The crew locks each folding arm of a drone by hand, perhaps with wet gloves. This part does the locking. Each aircraft has six arms: 1,200 pieces a year.

Datum: the joint's parting face; x outward along the arm.

- Inner half: 49.6 mm barrel with a male square thread, 52 × 3 mm, from x = −21 to −10. A block's face stands at x = −21.
- Outer half: 49.6 mm barrel ending in a shoulder at x = 25; from there on, a 40 mm tube.
- Hinge knuckles reach from x = −6 to 6, within the barrels' outline. Unlocked, they must be free.
- A fixed band on the tube starts at x = 65.5.
- The two halves must be pressed together and kept in line under 137 N m of bending.
- It must not shake loose; an O-ring 40 × 2.5 is available.
- Two of the six arms each pass a slot 64 mm wide in a hood.

A hand in a wet glove needs ribs, and an extrusion gives them for nothing: twelve ribs, 59 mm over all on a 56 mm body. At 1,200 a year the die pays. The bar is sawn to length, bored and threaded, then hard anodised because it slides and turns on aluminium.

The sleeve runs from x = −20 to 34. Its thread pulls from the inner half, and an inside step at x = 25 presses on the outer half's shoulder. Between them a 49.7 mm seat covers both barrels across the parting face, with 0.1 mm of play, so the joint can step no further than that.

The thinnest ring is the thread's run-out, 52.5 mm inside and 56 mm outside. If it took all 137 N m alone, it would see 35 MPa.

Unscrewed, the sleeve slides 31.5 mm to the band. Its inner end is then at x = 11.5, 5.5 mm past the knuckles. A groove near the outer end holds the O-ring, which drags on the tube and resists loosening.

The part in FreeCAD (millimetres):

```python
"""Lock sleeve. Here x = 0 is the block's face, 21 mm inboard of the joint's parting face."""

import math

import FreeCAD as App
import Part
from FreeCAD import Vector

LEAD_IN = 0.5
TUBE_D = 40
LOCK_D = 52
LOCK_PITCH = 3
LOCK_GROOVE, LOCK_PHASE = 1.6, 0.3  # the square thread's groove: width, and where the inner half's crosses +y; the sleeve's lies half a pitch further out
BARREL_D = 49.6
BARREL_END = 46
SLEEVE_D, SLEEVE_RIB_D, SLEEVE_RIBS, SLEEVE_START, SLEEVE_NOSE, SLEEVE_END = 56, 59, 12, 1, 41, 55
SLEEVE_SEAT = BARREL_D + 0.1  # bridges the butt, and keeps both barrels in line
DRAG_GROOVE = (44, 48.5, 51.7)  # diameter, from, to: an O-ring 40 x 2.5 drags on the tube, so the sleeve stays tight
X_AXIS = Vector(1, 0, 0)


def half_section(points):
    """Face of a turned piece from (radius, height) points, with its axis along x."""
    corners = [Vector(height, 0, radius) for radius, height in points]
    return Part.Face(Part.makePolygon(corners + corners[:1]))


SLEEVE_BORE, SLEEVE_ROOT, SLEEVE_RELIEF = BARREL_D + 0.4, LOCK_D + 0.5, (12, 17)
SLEEVE_PROFILE = [(SLEEVE_BORE / 2, SLEEVE_START + 1.5), (SLEEVE_BORE / 2 + 1.5, SLEEVE_START), (SLEEVE_D / 2 + 0.5, SLEEVE_START), (SLEEVE_RIB_D / 2 + 0.5, SLEEVE_START + 1.5),
                  (SLEEVE_RIB_D / 2 + 0.5, SLEEVE_NOSE), (SLEEVE_D / 2 - 0.5, 50), (24, SLEEVE_END), (TUBE_D / 2 + 0.8, SLEEVE_END), (TUBE_D / 2 + 0.3, SLEEVE_END - LEAD_IN),
                  (TUBE_D / 2 + 0.3, DRAG_GROOVE[2]), (DRAG_GROOVE[0] / 2, DRAG_GROOVE[2]), (DRAG_GROOVE[0] / 2, DRAG_GROOVE[1]), (TUBE_D / 2 + 0.3, DRAG_GROOVE[1]),
                  (TUBE_D / 2 + 0.3, BARREL_END), (SLEEVE_SEAT / 2, BARREL_END), (SLEEVE_SEAT / 2, SLEEVE_RELIEF[1] + LEAD_IN), (SLEEVE_BORE / 2, SLEEVE_RELIEF[1]),
                  (SLEEVE_ROOT / 2, SLEEVE_RELIEF[1]), (SLEEVE_ROOT / 2, SLEEVE_RELIEF[0]), (SLEEVE_BORE / 2, SLEEVE_RELIEF[0])]


def cut_lock_thread(body, inner, outer, start):
    """Cuts the square thread's groove between two diameters, one turn at a time."""
    radius = (inner + outer) / 4
    low, high, half = inner / 2, outer / 2, LOCK_GROOVE / 2
    profile = Part.makePolygon([Vector(low, 0, -half), Vector(high, 0, -half), Vector(high, 0, half),
                                Vector(low, 0, half), Vector(low, 0, -half)])
    path = Part.Wire(Part.makeHelix(LOCK_PITCH, LOCK_PITCH, radius).Edges)
    turn = path.makePipeShell([profile], True, True)
    along_x = App.Rotation(Vector(1, 1, 1), 120)  # z to x, and x to y
    for k in range(-2, 4):
        place = App.Placement(Vector(start + k * LOCK_PITCH, 0, 0), along_x)
        body = body.cut(turn.transformed(place.toMatrix()))
    return body


def sleeve_section():
    half = 6 / 2  # half a rib's width
    step = 360 / SLEEVE_RIBS
    root = math.sqrt((SLEEVE_D / 2) ** 2 - half ** 2)
    tip = math.sqrt((SLEEVE_RIB_D / 2) ** 2 - half ** 2)
    edges = []
    for k in range(SLEEVE_RIBS):
        rib = App.Rotation(X_AXIS, (k + 0.5) * step)
        gap = App.Rotation(X_AXIS, (k + 1) * step)
        following = App.Rotation(X_AXIS, (k + 1.5) * step)
        a = rib.multVec(Vector(0, root, -half))
        b = rib.multVec(Vector(0, tip, -half))
        c = rib.multVec(Vector(0, tip, half))
        d = rib.multVec(Vector(0, root, half))
        edges += [
            Part.LineSegment(a, b).toShape(),
            Part.Arc(b, rib.multVec(Vector(0, SLEEVE_RIB_D / 2, 0)), c).toShape(),
            Part.LineSegment(c, d).toShape(),
            Part.Arc(d, gap.multVec(Vector(0, SLEEVE_D / 2, 0)), following.multVec(Vector(0, root, -half))).toShape(),
        ]
    return Part.Face(Part.Wire(edges))


sleeve = sleeve_section().extrude(Vector(SLEEVE_END + 1, 0, 0))
sleeve = sleeve.common(half_section(SLEEVE_PROFILE).revolve(Vector(0, 0, 0), X_AXIS, 360))
sleeve = cut_lock_thread(sleeve, SLEEVE_BORE - 1, SLEEVE_ROOT - 0.1, LOCK_PHASE + LOCK_PITCH / 2)

result = sleeve.removeSplitter()
Part.show(result)
```
